This panel closes the front of a drone dock's sheet-metal tub and lets its air cooler breathe. The tub's end is 576 mm wide and 277 mm high. With the middle of the lower edge as datum, seen from outside, M5 threads stand 272 mm to either side at heights of 60, 150 and 240 mm. Two ducts, one for intake and one for exhaust, end right behind it. Each is 119 mm wide, centred 89 mm to the left and 33 mm to the right, and reaches from 18.5 to 183.5 mm up. Each wants at least 75 cm² of opening, and no finger may get through. The dock stands in rain and sun and its screws come out for service. Sixty panels a year.

A flat plate is enough, because the tub's own flanges carry it. I take 3 mm 5052-H32, which stands weather well, cut by laser to 576 x 277 mm. Six 5.5 mm holes match the threads.

The air passes through two groups of nine slots, one for each duct. A slot is 106 x 9 mm: narrower than a finger, and shorter than the duct is wide, so each group stays over its own duct and hot exhaust isn't drawn back inside the panel. The slots are 17 mm apart, which leaves bars 8 mm wide and spans most of the ducts' height. Each group opens about 9 x 946 = 8,500 mm², or 85 cm².

The slots' ends are rounded at 3 mm. The edges of the outline and of the slots are brushed before painting, so hands are safe and the paint holds there.

The model, in CadQuery:

```python
"""Dock front panel. x = 0, z = 0 is the middle of its lower edge; y = 0 is the middle of the tub, 290 behind the outer face, which looks toward -y.
The cooler's place is given in the tub, whose x runs the other way."""

import cadquery as cq

SHEET = 3
DOCK_HALF = 288
DOCK_END = 290
DOCK_H = 277
PANEL_SCREWS = [(x, z) for x in (-272, 272) for z in (60, 150, 240)]
COOLER_PORTS = [(x, 98) for x in (-63, 63)]
DOCK_UNITS = {"Dock cooler": (28, 175), "Dock supply": (-105, 35), "Dock battery": (125, -188), "Dock computer": (130, 35)}


def rear_view(y=0):
    """Sketch plane (x, z) that faces -y."""
    return cq.Workplane("XZ", origin=(0, y, 0))


def end_panel():
    sheet = (
        rear_view(SHEET - DOCK_END)
        .center(0, DOCK_H / 2)
        .rect(2 * DOCK_HALF, DOCK_H)
        .extrude(SHEET)
        .edges("|Y")
        .fillet(3)
    )
    screws = rear_view(SHEET - DOCK_END).pushPoints(PANEL_SCREWS).circle(5.5 / 2).extrude(SHEET)
    return sheet.cut(screws)


# the cooler's air slots
slots = (
    rear_view(SHEET - DOCK_END)
    .pushPoints([(-x - DOCK_UNITS["Dock cooler"][0], SHEET + z + 17 * k) for x, z in COOLER_PORTS for k in range(-4, 5)])
    .rect(106, 9)
    .extrude(SHEET)
    .edges("|Y")
    .fillet(3)
)

result = end_panel().cut(slots)
```
